A resistance coil needs a covering that holds its turns in place and insulates them. The coil is 1 mm wire at 1.45 mm pitch on a 33 mm ceramic tube, filling the layer from 33 to 35 mm in diameter over 301 mm. Metal bands for later welding begin 152.6 mm either side of the tube's middle and must stay bare; the wire's ends run out on to them. Earthed walls lie 22.5 mm from the tube's axis, and sand with 0.5 mm grains is later vibrated into whatever gap remains. The wire may reach 925 °C and is tested at 2500 V AC to the walls. Our ovens stop at 200 °C; we coat 40,000 coils a year.

Enamel would have to be fired far above 200 °C, so I use refractory cement. It is run over the coil while it turns, wiped to size and oven-dried.

The outside is 39 mm in diameter, which puts 2 mm of cement over the wire. That leaves 3 mm to the walls, six grains wide, so the sand can still flow down and pack. Together they make the 5 mm of insulation between wire and earth. A thicker coat would narrow the sand's path; a thinner one would leave less to hold the turns.

It is 305.15 mm long and stops exactly at the bands. Every turn is covered, the last ones with about 2 mm to spare, while the wire's ends come out of the end faces and lie on bare metal, ready for use.

The part in build123d (millimetres):

```python
"""Coat."""

from math import sqrt
from build123d import *

CORE_D = 33
STRIP_T = 0.61
BAND_W = 8
BAND_BITE = 0.4
BAND_R = (CORE_D - BAND_BITE) / 2
WIRE_D = 1
TURNS = 207
WIRE_PITCH = 1.45
COIL_R, COIL_L, COAT_T = (CORE_D + WIRE_D) / 2, TURNS * WIRE_PITCH, 3
TAIL_R, TAIL_LAP, WELD_SINK = 2.5, 6, 0.03  # each end runs off on a tangent, turns, and is welded along the band
TAIL_OUT = sqrt((BAND_R + STRIP_T + WIRE_D / 2 - WELD_SINK) ** 2 - COIL_R**2)
BAND_X = COIL_L / 2 + TAIL_R + BAND_W / 2  # from the core's middle


def make_winding():  # one spaced layer of wire, its turns drawn as the room that they fill
    with BuildPart() as winding:
        Cylinder(COIL_R + WIRE_D / 2, COIL_L + WIRE_D)
        Hole(CORE_D / 2)
        for end in (1, -1):
            with BuildLine(Plane.XZ.offset(COIL_R)) as tail:
                turn = JernArc((end * (TAIL_OUT - TAIL_R), end * COIL_L / 2), (end, 0), TAIL_R, 90)
                PolarLine(turn @ 1, TAIL_LAP, direction=turn % 1)
            with BuildSketch(Plane(tail.wire() @ 0, z_dir=tail.wire() % 0)):
                Circle(WIRE_D / 2)
            sweep(path=tail.wire())
    return winding.part


with BuildPart() as coat:
    Cylinder(CORE_D / 2 + COAT_T, 2 * BAND_X - BAND_W)
    Hole(CORE_D / 2)
    add(make_winding(), mode=Mode.SUBTRACT)

result = coat.part
```
